The steel nut of a hand-turned micrometer spindle is slit into four fingers. We need 500 parts a year, one per micrometer, that close these fingers evenly to take out thread play, and can be reset as the thread wears.

Positions are measured forward from the nut's rear end, on its axis:

- The nut's outside is a cone, 6.6 mm across at 0 and widening forward at 10 degrees to the axis, for 2 mm.
- An outside thread, M8 × 0.5, runs from 4.8 to 8.8 mm.
- A fixed sleeve begins at 9.2 mm.
- A thimble with a 10.7 mm bore turns and slides around the part. Its inner end face can come up to 0 and must meet the nut first.

The fingers must close by at least 0.2 mm in diameter. A 20 N push on the spindle spreads them through the 60 degree thread with 20 × tan 30° = 11.5 N in all. The air is dry, -20 to 80 °C.

Screwing a ring forward along the nut's own thread draws an inner cone over the fingers and closes all four together. With a 10 degree cone, one turn of 0.5 mm closes them by 2 × 0.5 × tan 10° = 0.18 mm in diameter, so a few degrees of turn make a fine correction.

I turn it from C360 brass, which cuts freely and slides on the steel thread and cone without galling. Thread and cone are cut in one chucking, because an off-centre cone would press the fingers unequally.

The ring is 7.5 mm long and starts with its rear face 0.5 mm ahead of the nut's end, so the thimble meets the nut first. From there it can advance 0.8 mm, which closes the fingers by 0.28 mm and still leaves 0.4 mm to the sleeve. The thread is tapped 5.5 mm deep: 4 mm to work in and 1.5 mm for the tap's unfinished turns. The 10 mm outside diameter clears the thimble by 0.35 mm all round and leaves a 1 mm wall over the thread.

The part in CadQuery (millimetres):

```python
"""Wear ring. x runs rearward from its front face, which starts 8 mm ahead of the nut's rear end."""

from math import radians, tan
import cadquery as cq

ring_thread = 8
pitch = 0.5
tap_lead, tap_room = 1.5, 0.8  # a tap's unfinished turns, and the room between its tip and a flat floor
edge = 0.2  # broken edges
nut_tip_d = 6.6
nut_cone_angle = 10
ring_d, ring_len, ring_thread_len, ring_setback = 10, 7.5, 4, 0.5
ring_tap_depth = ring_thread_len + tap_lead
ring_core_depth = ring_tap_depth + tap_room


def nut_cone_d(back):
    """Diameter of the nut's cone so far from its end."""
    return nut_tip_d + 2 * back * tan(radians(nut_cone_angle))


ring_cone = (
    cq.Workplane("XY")
    .moveTo(ring_core_depth, 0)
    .lineTo(ring_core_depth, nut_cone_d(ring_setback + ring_len - ring_core_depth) / 2)
    .lineTo(ring_len, nut_cone_d(ring_setback) / 2)
    .lineTo(ring_len, 0)
    .close()
    .revolve(360, (0, 0, 0), (1, 0, 0))
)

ring = (
    cq.Workplane("YZ")
    .circle(ring_d / 2)
    .extrude(ring_len)
    .edges("%CIRCLE")
    .chamfer(edge)
    .faces("<X")
    .workplane()
    .hole(ring_thread - pitch, ring_core_depth)
    .faces("<X")
    .workplane()
    .hole(ring_thread, ring_tap_depth)
    .cut(ring_cone)
)

result = ring
```
